This plate carries the electric heater under the hot plate of a wafer tape expander, and spreads its heat. Positions are from the stage's axis, with the operator at -y.

- Below: a 6 mm insulating disc in a stage pocket of 141 bore. A 5 mm pin on the axis stands 3.5 above the disc. Disc and stage are open for wires across x ±25, y -66 to -12. Through the disc, four M4 threads in the stage take the plate's screws, evenly spaced 61 from the axis, the first at 28° from +x toward +y.
- Above: the hot plate's underside, 10 above the insulation, with a round spigot 108.3 across and 1 deep. Its four M3 screws come down 60 from the axis, on the x and y axes.
- Between: a mica heater, 108 x 1.5, and a soft silicone pad, 108 x 1, to be squeezed by 0.2. The heater's 10 mm lead boss points down at (17, -40).
- From below it takes an M6 thermocouple and a 100 °C cut-out with holes 24 apart.

It works at up to 80 °C, bears 1,000 N of tape pull and must be earthed, as the heater runs on mains. We need 60 a year.

The plate has to conduct heat, bear the hot plate and locate a loose stack of heater and pad. I mill it from 6061, 136 mm across and 10 thick, and leave it bare, because an anodised skin would hinder both heat and earthing.

A recess of 108.4 mm is 3.3 deep: 1.5 for the heater, 0.8 for the squeezed pad and 1 for the spigot. The rim around it has to carry the hot plate, so that the pad sees only its set squeeze. With a whole pad it wouldn't: silicone gives way sideways but keeps its volume, and 9,160 mm³ of pad won't go into 108.4² × π/4 × 0.8 ≈ 7,380 mm³. The hot plate would stand almost 0.2 mm off the rim and load the heater. So I ask the pad's designer for 120 punched holes of 5 mm, 8 mm apart, which leave 6,800 mm³ and give it room to spread. The recess is drawn for that pad; the present one is still whole and mustn't be fitted.

A blind reamed hole takes the centre pin, and the plate grows outward from there. At the four M4 screws, 61 mm out, a rise of 60 K gives 61 × 0.000023 × 60 ≈ 0.08 mm, which their 4.5 mm holes allow. Their heads are sunk 4.3 so that the hot plate lies flat.

Cut-out, thermocouple and earth screw have threads over the wire opening. A 16 mm hole clears the lead boss by 3 mm all round.

The model, in build123d:

```python
"""Heater plate."""

import math
from build123d import *

def polar(r, angle):
    return r * math.cos(math.radians(angle)), r * math.sin(math.radians(angle))


def circle_of(r, count, start=0):
    return [polar(r, start + k * 360 / count) for k in range(count)]


CLEAR = {3: 3.4, 4: 4.5, 5: 5.5, 6: 6.6, 8: 9}
COUNTERBORE = {3: 6.5, 4: 8, 5: 10, 6: 11, 8: 14.5}
SIDES = (-1, 1)
UP = (0, 0, 1)
DOWN = (0, 0, -1)
REAR = (0, 1, 0)
LEFT = (-1, 0, 0)
RIGHT = (1, 0, 0)
EDGE = 0.5  # room over the end of the centre pin
DOWEL_D = 5
DOWEL_SLIP = DOWEL_D + 0.02
HOT_SCREWS = circle_of(60, 4)
HEATER_D, HEATER_T, HEATER_LEAD = 108, 1.5, (17, -40)
HEATER_PLATE_D = 136
HEATER_PLATE_T = 10
HEATER_RECESS, HEATER_LEAD_HOLE = HEATER_D + 0.4, 16
HOT_SPIGOT_H = 1
PAD_T, PAD_SQUEEZE = 1, 0.2  # a soft pad under the spigot, to be punched so that it can spread, presses the heater flat and passes its heat on
HEATER_SUNK = HOT_SPIGOT_H + PAD_T - PAD_SQUEEZE
CENTRE_PIN_IN = 3.5
HEATER_PLATE_SCREWS = circle_of(61, 4, 28)
CUTOUT_AT = (0, -56)
CUTOUT_PITCH = 24
PROBE_AT = (-9, -42)
CUTOUT_SCREWS = [(CUTOUT_AT[0] + s * CUTOUT_PITCH / 2, CUTOUT_AT[1]) for s in SIDES]
PLATE_EARTH = (4.5, -19)
STANDS, HANGS = (Align.CENTER, Align.CENTER, Align.MIN), (Align.CENTER, Align.CENTER, Align.MAX)


def at(x, y, z, out=UP):
    return Plane((x, y, z), x_dir=REAR if out[0] else LEFT if out == REAR else RIGHT, z_dir=out).location


def level(points, z, out=UP):
    return [at(x, y, z, out) for x, y in points]


def drill(places, d, deep):
    with Locations(*places):
        Cylinder(d / 2, deep, align=HANGS, mode=Mode.SUBTRACT)


def under_size(d):
    """The stock drill that goes before a reamer."""
    return round(20 * (d - 0.2) + 0.1) / 20


def ream_blind(places, d, deep):
    drill(places, d, deep)
    drill(places, under_size(d), deep + 1)


def sink(size):
    """Depth of the counterbore for a socket cap screw."""
    return size + 0.3


def counterbore(places, size, through):
    drill(places, CLEAR[size], through)
    drill(places, COUNTERBORE[size], sink(size))


with BuildPart() as plate:
    Cylinder(HEATER_PLATE_D / 2, HEATER_PLATE_T, align=STANDS)
    drill([at(0, 0, HEATER_PLATE_T)], HEATER_RECESS, HEATER_SUNK + HEATER_T)
    ream_blind([at(0, 0, 0, DOWN)], DOWEL_SLIP, CENTRE_PIN_IN + EDGE)
    counterbore(level(HEATER_PLATE_SCREWS, HEATER_PLATE_T), 4, HEATER_PLATE_T)
    drill(level(HOT_SCREWS + CUTOUT_SCREWS, HEATER_PLATE_T), 3, HEATER_PLATE_T)
    drill([at(*PROBE_AT, HEATER_PLATE_T)], 6, HEATER_PLATE_T)
    drill([at(*PLATE_EARTH, HEATER_PLATE_T)], 4, HEATER_PLATE_T)
    drill([at(*HEATER_LEAD, HEATER_PLATE_T)], HEATER_LEAD_HOLE, HEATER_PLATE_T)

result = plate.part
```
